At each end of a truck's overhead bar, a short piece of rectangular steel tube shelters an optical sensor. Design the wall inside the tube that the sensor is mounted on. Positions are from the centre of the tube's opening.
- The tube is 63.5 × 76.2 mm outside with 3.175 mm walls, 90 mm long and open at both ends. The sensor's back sits 40 mm in from the front end.
- The sensor weighs 136 g and is fixed from behind. Its two M4 threads, 9 mm deep, are 18 mm above and below the centre.
- Its 5 mm lead leaves straight back through the centre and must not chafe.
- The sensor's aim must not shift with the truck's shaking.
- The tube will be powder coated with everything that is fixed in it for good.
- 200 a year.

A flat plate welded across the tube gives the sensor a firm face and needs no screws of its own. It is laser cut from 3.04 mm S235, the same steel family as the tube, and is coated with it.

The outline is 56.95 × 69.65 mm, 0.1 mm smaller than the opening on each side. That centres the plate but does not hold it square: from edge to edge across its thickness it measures 57.03 mm, less than the 57.15 mm opening, so it can tip right over. It is therefore tacked from behind against a square block, 40 mm long, screwed to a flat plate that is clamped across the tube's front end. The block is 5 mm smaller than the opening each way, so it clears a weld bead and suits every batch. Tube varies by more than 0.1 mm and may have a weld bead inside, so each batch's opening is measured before the plates are cut, and any bead is filed away where the plate slides in. The corners are rounded to 3 mm.

Two 4.5 mm holes take the sensor's screws. An M4 × 10 reaches 7 mm into the 9 mm threads, which a much thicker plate would not allow with the same screw. The 11 mm hole between them leaves room for a rubber bush around the lead. With 136 g to carry, the sheet is stiff enough as it stands, held on all four sides.

The model, in FreeCAD:

```python
"""Sensor seat. x = 0 is the tube's outer side, so the centre of its opening is at x = 31.75, y = 0. y points up, and the sensor sits on the face z = T3."""

import FreeCAD as App
import Part
from FreeCAD import Vector

T3 = 3.04
TUBE_WALL = 3.175
HOUSING = (63.5, 90, 76.2)
BAR_SENSOR_SCREWS = [(HOUSING[0] / 2, z) for z in (-18, 18)]
BAR_SENSOR_PORT = (HOUSING[0] / 2, 0)


def oblong(x0, x1, y0, y1, height, radius):
    box = Part.makeBox(x1 - x0, y1 - y0, height, Vector(x0, y0, 0))
    corners = [e for e in box.Edges if e.BoundBox.ZLength > height / 2]
    return box.makeFillet(radius, corners)


def holes(diameter, points):
    """Round holes through the plate. A hole of a thread's own size is tapped."""
    return [Part.makeCylinder(diameter / 2, T3 + 2, Vector(x, y, -1)) for x, y in points]


wide, long, high = HOUSING
plate = oblong(TUBE_WALL + 0.1, wide - TUBE_WALL - 0.1, TUBE_WALL - high / 2 + 0.1, high / 2 - TUBE_WALL - 0.1, T3, 3)
plate = plate.cut(holes(4.5, BAR_SENSOR_SCREWS) + holes(11, [BAR_SENSOR_PORT]))

result = plate
Part.show(result)
```
